Please design the through shaft of a right-angle gear motor. It turns at 25 rpm and gives 10 N m, or 17 N m at peaks, at either end. The host may also pull 150 N sideways, 43.5 mm from the middle.

It is alike on both sides. Distances are from the motor's middle plane, in mm:

- One gear on each side: bore 14, hub from 4.5 to 22.9, keyway 5 wide and 2.3 deep. Each slides on from its own end.
- A shim 12 x 18 x 1 from 23 to 24, then a 6001 bearing from 24 to 32.
- Housing hole of 14.5, ending at 35.
- Host's pinion: bore 12 with two flats 10 apart, from 36 to 46, held by a 12 mm DIN 471 ring whose groove starts there. The shaft ends at 51.
- The motor's rotor, 10 thick, crosses at the middle, its axis 15.5 away.

Indoor air outside, grease inside. 10,000 a year.

Everything slides on from the two ends, so the shaft is thickest in the middle and steps down both ways. That is a turning job from bar. The steel is 42CrMo4, hardened to 46 HRC, with seats and ends ground. To grind both sides in line the shaft must run on centres: with plain ends it would be turned round in a chuck between the sides, whose error, easily some hundredths, would put the bearing seats out of line. So each end has a 60 degree centre, 4.25 across with a 2 mm pilot. It is 4 deep and stops at 47, beyond the host's pinion, so it takes nothing from the length that carries the torque.

A collar 17 across and 9 wide stops both gears at 4.5 mm from the middle. It clears the rotor by 15.5 - 8.5 - 5 = 2 mm. The gear seats are 13.995. At 23 mm each drops to 12.005 for the bearing, and that shoulder takes the shim. From 33 mm out the shaft is 11.98, so bearings and the host's pinion pass easily.

The end is the part under most torsion. Taken as a 10 mm round between the flats, 17 N m gives 87 MPa. The 150 N adds about 14 MPa of bending at the bearing. Both are low for this steel.

The keys are 16 long and sit 3 deep. Both keyways and one pair of flats face the same way, so the mill needs no indexing between them.

The part in OpenSCAD (millimetres):

```openscad
// Output shaft.

$fn = 96;
eps = 0.01;

K6 = 0.005;
H6_SHAFT = 0.005;
H7_SHAFT = 0.02;
END_PLAY = 0.1;  // of each gear, between the collar and its shim
BEARING_6001 = [12, 28, 8];
THICK_SHIM = [12, 18, 1];
LARGE_KEY = [5, 16, 3, 2.3];
CIRCLIP_12 = [1, 11.5];  // thickness, groove diameter: DIN 471, the host's
GROOVE_PLAY = 0.1;
CENTRE_D = 4.25;
CENTRE_PILOT_D = 2;
CENTRE_DEPTH = 4;  // the depth includes the pilot; it stops short of the host's pinion
BEARING_FLOOR_Y = 32;
SHAFT_D = 12;
SHAFT_END = 51;
SHAFT_EDGE = 0.5;
JOURNAL_END = 33;
FLATS = 10;
FLAT_FROM = 36;
END_GROOVE_AT = 46;
GEAR_BORE = 14;
STOP_D = 17;
STOP_Y = 4.5;
SHOULDER_Y = BEARING_FLOOR_Y - BEARING_6001[2] - THICK_SHIM[2];  // each bearing is pressed on up to this shoulder, and its shim shuts the gear in
GEAR_HUB = [STOP_Y, SHOULDER_Y - END_PLAY];
EDGE = 0.2;  // chamfer of the collar and the shoulders

gear_r = (GEAR_BORE - H6_SHAFT) / 2;
journal_r = (SHAFT_D + K6) / 2;
end_r = (SHAFT_D - H7_SHAFT) / 2;

// The outline [radius, z] of one half, from the collar to the end
OUTPUT_HALF = [
    [STOP_D / 2, STOP_Y - EDGE],
    [STOP_D / 2 - EDGE, STOP_Y],
    [gear_r, STOP_Y],
    [gear_r, SHOULDER_Y - EDGE],
    [gear_r - EDGE, SHOULDER_Y],
    [journal_r, SHOULDER_Y],
    [journal_r, JOURNAL_END],
    [end_r, JOURNAL_END],
    [end_r, SHAFT_END - SHAFT_EDGE],
    [end_r - SHAFT_EDGE, SHAFT_END]
];

module solid_round() {
    rotate_extrude()
        polygon(concat(
            [[0, -SHAFT_END]],
            [for (i = [len(OUTPUT_HALF) - 1 : -1 : 0]) [OUTPUT_HALF[i][0], -OUTPUT_HALF[i][1]]],
            OUTPUT_HALF,
            [[0, SHAFT_END]]
        ));
}

module ring_groove(clip, z) {
    width = clip[0] + GROOVE_PLAY;
    translate([0, 0, z])
        difference() {
            cylinder(r = SHAFT_D, h = width);
            translate([0, 0, -eps])
                cylinder(d = clip[1], h = width + 2 * eps);
        }
}

// 60 degree centre with its pilot, on which both sides are ground in line
module centre_hole() {
    mouth = CENTRE_D / 2;
    pilot = CENTRE_PILOT_D / 2;
    sunk = (mouth - pilot) * sqrt(3);  // the 60 degree cone
    point = pilot / sqrt(3);  // the drill's 120 degree point
    translate([0, 0, SHAFT_END])
        rotate_extrude()
            polygon([
                [0, eps],
                [mouth, eps],
                [mouth, 0],
                [pilot, -sunk],
                [pilot, point - CENTRE_DEPTH],
                [0, -CENTRE_DEPTH]
            ]);
}

module shaft_keyway(key, d, z) {
    translate([d / 2 - key[2], 0, z])
        rotate([90, 0, 90])
            linear_extrude(key[0])
                hull()
                    for (side = [-1, 1])
                        translate([0, side * (key[1] - key[0]) / 2])
                            circle(d = key[0]);
}

module flats() {
    length = 2 * (SHAFT_END - FLAT_FROM);
    for (x = [-1, 1])
        translate([x * (FLATS + SHAFT_D) / 2, 0, SHAFT_END])
            cube([SHAFT_D, SHAFT_D, length], center = true);
}

difference() {
    solid_round();
    for (m = [0, 1])
        mirror([0, 0, m]) {
            ring_groove(CIRCLIP_12, END_GROOVE_AT);  // DIN 471, to hold the host's pinions
            shaft_keyway(LARGE_KEY, GEAR_BORE, (GEAR_HUB[0] + GEAR_HUB[1]) / 2);
            centre_hole();
            flats();
        }
}
```
